This sheet is repeated to build the 55 mm stator stack of a two-phase hybrid stepper motor. The stack is also the motor's outer wall.

All positions are from the motor's axis.
- Rotor: 36.00 mm across, 50 teeth. Full step 1.8 degrees.
- Spigots of 36.14 mm on both end brackets centre in the stack's bore.
- Four M3 tie screws run through at (±25.5, ±16).
- Mounting screws are put in from behind at (±25, ±25); heads and driver need a free way 9 mm across along the stack.
- Outside limit: 60 mm square.
- Eight coils of 40 turns, wire 0.5 mm over its enamel, are wound in place through the bore.
- Dry indoor use; the outside is visible.
- 1,320,000 sheets a year.

More than a million sheets a year call for a progressive die, and 0.5 mm M400-50A keeps eddy losses down; 110 sheets make the stack.

The bore is 36.16 mm: 0.02 mm of play on the spigots and 0.08 mm of gap to the rotor. Eight poles at 45 degrees stand 6.25 tooth pitches apart, and that quarter pitch gives the 1.8 degree step. Each pole has six teeth, parted by round-ended gaps 1.3 mm wide and 0.9 mm deep.

Poles are 6 mm wide. The slots end 25.5 mm from the axis, which leaves 4.5 mm of yoke at the flats; half a pole's flux needs 3 mm. About 2 mm stays open between pole tips for winding.

Corner grooves with a 5 mm root radius clear the mounting screws. The tie holes are 3.4 mm, with at least 2.1 mm of steel between hole and slot.

The part in FreeCAD (millimetres):

```python
"""Stator lamination."""

import math

import FreeCAD as App
import Part
from FreeCAD import Vector

FRAME = 60
MOUNT_PITCH = 50
FLAT_W, SHOULDER_DROP, CREASE_R, EDGE_R = 28, 1, 10, 1
GROOVE_R = 5
HALF = FRAME / 2
GROOVE = MOUNT_PITCH / 2 - GROOVE_R
SHEET = 0.5
M3_CLEAR = 3.4
TIE_X = 25.5
TIE_Y = 16
TIE_HOLES = [(sx * TIE_X, sy * TIE_Y) for sx in (1, -1) for sy in (1, -1)]
POLES, TEETH = 8, 50
POLE_STEP, TOOTH_STEP = 360 / POLES, 360 / TEETH


class MOTOR:
    bore = 36.16
    teeth = 6
    gap_w = 1.3
    gap_depth = 0.9
    tip = 19.4
    pole = 6
    shoe = 20
    yoke = 25.5


def rounded(corners):
    """A closed outline through corners (x, y) or (x, y, radius)."""
    points = [Vector(c[0], c[1], 0) for c in corners]
    bends = []
    for i, c in enumerate(corners):
        p = points[i]
        r = c[2] if len(c) > 2 else 0
        if not r:
            bends.append((p, p, p))
            continue
        back = (points[i - 1] - p).normalize()
        ahead = (points[(i + 1) % len(points)] - p).normalize()
        half = back.getAngle(ahead) / 2
        reach = r / math.tan(half)
        middle = p + (back + ahead).normalize() * (r / math.sin(half) - r)
        bends.append((p + back * reach, middle, p + ahead * reach))
    edges = []
    for i, (start, middle, end) in enumerate(bends):
        edges.append(Part.LineSegment(bends[i - 1][2], start).toShape())
        if (end - start).Length > 1e-6:
            edges.append(Part.Arc(start, middle, end).toShape())
    return Part.Face(Part.Wire(edges))


def turned(corners, angle):
    c, s = math.cos(math.radians(angle)), math.sin(math.radians(angle))
    return [(p[0] * c - p[1] * s, p[0] * s + p[1] * c, *p[2:]) for p in corners]


def fourfold(eighth):
    """The corners of a square section from those of its first eighth, which ends on the diagonal."""
    quarter = eighth + [(y, x, r) for x, y, r in eighth[-2::-1]]
    return [p for k in range(4) for p in turned(quarter, 90 * k)]


def body_corners():
    """The body's section: four flats, and a groove along each corner for the mounting screws."""
    return fourfold([(HALF, FLAT_W / 2, CREASE_R), (HALF - SHOULDER_DROP, GROOVE, EDGE_R), (GROOVE, GROOVE, GROOVE_R)])


def slot_corners(s, mouth):
    """The winding slot between the poles at 0 and 45 degrees; mouth: its first corners."""
    side, back = s.pole / 2, s.yoke
    half = [*mouth, (s.shoe, side, 0.5), (back, side, 0.5)]
    other = turned([(p[0], -p[1], *p[2:]) for p in half[::-1]], POLE_STEP)
    return [*half, (back, back * math.tan(math.radians(POLE_STEP / 2)), 1), *other]


def iron_slot(s):
    inner = s.bore / 2 - 1.5
    slope = math.tan(math.radians(s.tip))
    return slot_corners(s, [(inner, inner * slope), (s.shoe, s.shoe * slope, 0.3)])


def tooth_gaps(s):
    """The angles of the gaps between the teeth of all poles."""
    return [POLE_STEP * k + TOOTH_STEP * (i - (s.teeth - 2) / 2) for k in range(POLES) for i in range(s.teeth - 1)]


def gap_faces(angles, r0, r1, width):
    """Round-ended tooth gaps, from radius r0 to r1."""
    h = width / 2
    a, b = r0 + h, r1 - h
    gap = Part.Face(Part.Wire([
        Part.LineSegment(Vector(a, -h, 0), Vector(b, -h, 0)).toShape(),
        Part.Arc(Vector(b, -h, 0), Vector(r1, 0, 0), Vector(b, h, 0)).toShape(),
        Part.LineSegment(Vector(b, h, 0), Vector(a, h, 0)).toShape(),
        Part.Arc(Vector(a, h, 0), Vector(r0, 0, 0), Vector(a, -h, 0)).toShape(),
    ]))
    return [gap.rotated(Vector(0, 0, 0), Vector(0, 0, 1), angle) for angle in angles]


def pole_faces(s):
    """What is punched out of a stator's sheet besides the bore: winding slots and tooth gaps."""
    slot = rounded(iron_slot(s))
    slots = [slot.rotated(Vector(0, 0, 0), Vector(0, 0, 1), POLE_STEP * k) for k in range(POLES)]
    return slots + gap_faces(tooth_gaps(s), s.bore / 2 - s.gap_w, s.bore / 2 + s.gap_depth, s.gap_w)


def make_stator_lamination():
    sheet = rounded(body_corners()).extrude(Vector(0, 0, SHEET))
    sheet = sheet.cut(Part.makeCylinder(MOTOR.bore / 2, SHEET))
    punches = [face.extrude(Vector(0, 0, SHEET)) for face in pole_faces(MOTOR)]
    punches += [Part.makeCylinder(M3_CLEAR / 2, SHEET, Vector(x, y, 0)) for x, y in TIE_HOLES]
    return sheet.cut(punches)


result = make_stator_lamination()
Part.show(result)
```
